A toy robot's body is open at the back. This panel closes it, comes off by hand for new cells, and stops the head from sliding back. Sizes in mm: x from the middle, depth forward from the panel's outer face, z from the table.

- Body sides: inner faces at x ±36, 1.5 thick, starting 5 deep. Each has a window 11 long x 14 high, its rear edge 15.7 deep, centred on z 26.
- Floor: top at z 1.5. Its side flaps stand 9 high against the sides from 15 deep onward, their corners bevelled 4.
- Head: underside at z 51.5; its stops bear on the panel near the top.
- Battery box: 62 wide, rear face 2 deep. Its switch at x 25, z 20.5 slides 3 vertically and stands 1.7 proud.
- Controller's cradle: also 62 wide, from 17 deep onward, past the tips of the panel's tucks.
- Opened and closed by children, without tools; 10,000 needed yearly.

The panel must hold without tape yet come off by hand, so it grips the windows in the body's sides. It is die-cut from 1.5 mm E flute, with a 28 mm tuck folded forward at each side and 0.1 mm of play to the wall.

A locking tab, 12 wide and 6.5 long, is creased 15 degrees outward from each tuck. Its tip stands about 1.7 mm out and overlaps the window's rear edge by most of the wall's thickness. Pressing both tabs swings the tucks inward; at 7.5 degrees they still miss the battery box, and their tips miss the cradle by 0.1 mm.

The tucks' corners are bevelled by 18 mm. This leads them in and carries the lower edge over the floor's side flaps, which lie in the same plane.

The switch ends 0.3 mm below the outer face, so its window is 12 x 18 mm to admit a fingertip. A notch of 11 mm radius in the top edge gives a thumb hold.

The part in FreeCAD (millimetres):

```python
"""Back flap. Pushed in between the body's sides until its pawls spring into their windows; a pinch on both frees it

Origin: the middle of its outer face, at the table's height. Forward is -y, so what is 5 deep lies at y = -5.
"""

import math
import FreeCAD as App
import Part
from FreeCAD import Vector

T = 1.5
FOLD_R = T  # inside radius of a crease
BEND = FOLD_R + T  # from a crease's outer corner to where the board lies flat
RELIEF = 0.5  # gap between the panel's top edge and the head
SLIT_FROM, SLIT_TO = 15, 40  # degrees round a crease that a slit takes
PERF_PITCH, PERF_LAND = 14, 6  # slits along each tuck's crease: their rough pitch, and the board left between two
BODY_W, BODY_H = 75, 51.5
BODY_D = 55
TUCK_L, TUCK_BEVEL = 28, 18  # the back flap's tucks spring open some 15 degrees; they are drawn as the sides hold them
TUCK_PLAY = 0.1  # between a tuck's crease and the side
PAWL_W, PAWL_L, PAWL_ANGLE, PAWL_CUT = 12, 6.5, 15, 1  # a locking tab, creased outward from each tuck
PAWL_Y, PAWL_Z = 32, 26  # its root; PAWL_Y counts backward from the body's front, which lies BODY_D before the panel's outer face
SWITCH_WINDOW, THUMB_R = (12, 18), 11
BOX_W = 38
SWITCH_X = 25
BOX_Z = T + BOX_W / 2
SIDES = (1, -1)
EPS = 1e-6


def rounded_block(half_width, back, low, high, radius):
    """A block from the tucks' tips to y = back, with its two upright edges at the back rounded."""
    box = Part.makeBox(2 * half_width, back + TUCK_L, high - low, Vector(-half_width, -TUCK_L, low))
    uprights = [e for e in box.Edges
                if abs(e.CenterOfMass.y - back) < EPS and abs(e.CenterOfMass.z - (low + high) / 2) < EPS]
    return box.makeFillet(radius, uprights)


def strip(half_width, low, high, bevel):
    """A strip of board, creased square into a panel and two tucks with bevelled tips."""
    outer = rounded_block(half_width, 0, low, high, BEND)
    tips = [e for e in outer.Edges
            if abs(e.CenterOfMass.y + TUCK_L) < EPS and abs(e.CenterOfMass.x) < EPS]
    outer = outer.makeChamfer(bevel, tips)
    return outer.cut(rounded_block(half_width - T, -T, low, high, FOLD_R))


def perforations(half_width, low, high):
    """Slits along the ridges of the two creases; the board folds on them."""
    length = high - low
    count = round(length / PERF_PITCH)
    slit = length / count - PERF_LAND
    cuts = []
    for s in SIDES:
        for k in range(count):
            middle = Vector(s * (half_width - BEND), -BEND, low + length * (k + 0.5) / count - slit / 2)
            rays = []
            for side in SIDES:
                angle = math.radians(90 - 45 * s - side * (SLIT_TO - SLIT_FROM) / 2)
                rays.append(middle + Vector(math.cos(angle), math.sin(angle), 0) * (1.5 * BEND))
            wedge = Part.Face(Part.makePolygon([middle, rays[0], rays[1], middle]))
            cuts.append(wedge.extrude(Vector(0, 0, slit)))
    return cuts


def pawl():
    """A tab that is creased out of a wall toward +x, and points to +y. Origin: its root, on the wall's outer face."""
    h = PAWL_W / 2
    section = Part.Face(Part.makePolygon([
        Vector(-T, 0, -h), Vector(0, 0, -h), Vector(0, 0, h), Vector(-T, 0, h), Vector(-T, 0, -h)]))
    axis, down = Vector(FOLD_R, 0, 0), Vector(0, 0, -1)
    crease = section.revolve(axis, down, PAWL_ANGLE)
    tab = Part.makeBox(T, PAWL_L, PAWL_W, Vector(-T, 0, -h))
    tab.rotate(axis, down, PAWL_ANGLE)
    return crease.fuse(tab)


w, top, root = BODY_W / 2 - T - TUCK_PLAY, BODY_H - RELIEF, PAWL_Y - BODY_D

flap = strip(w, T, top, TUCK_BEVEL)
flap = flap.cut(perforations(w, T, top))

pawl_gap = PAWL_W + 2 * PAWL_CUT
flap = flap.cut(Part.makeBox(2 * w, PAWL_L + 2 * PAWL_CUT, pawl_gap, Vector(-w, root, PAWL_Z - pawl_gap / 2)))
for s in SIDES:
    lance = pawl()
    lance.rotate(Vector(0, 0, 0), Vector(0, 1, 0), 90 - 90 * s)
    lance.translate(Vector(s * w, root, PAWL_Z))
    flap = flap.fuse(lance)

window_w, window_h = SWITCH_WINDOW
window = Part.makeBox(window_w, T, window_h, Vector(SWITCH_X - window_w / 2, -T, BOX_Z - window_h / 2))
window = window.makeFillet(BEND, [e for e in window.Edges if abs(e.Length - T) < EPS])
thumb = Part.makeCylinder(THUMB_R, T, Vector(0, 0, top), Vector(0, -1, 0))
flap = flap.cut(window).cut(thumb)

result = flap.removeSplitter()
Part.show(result)
```
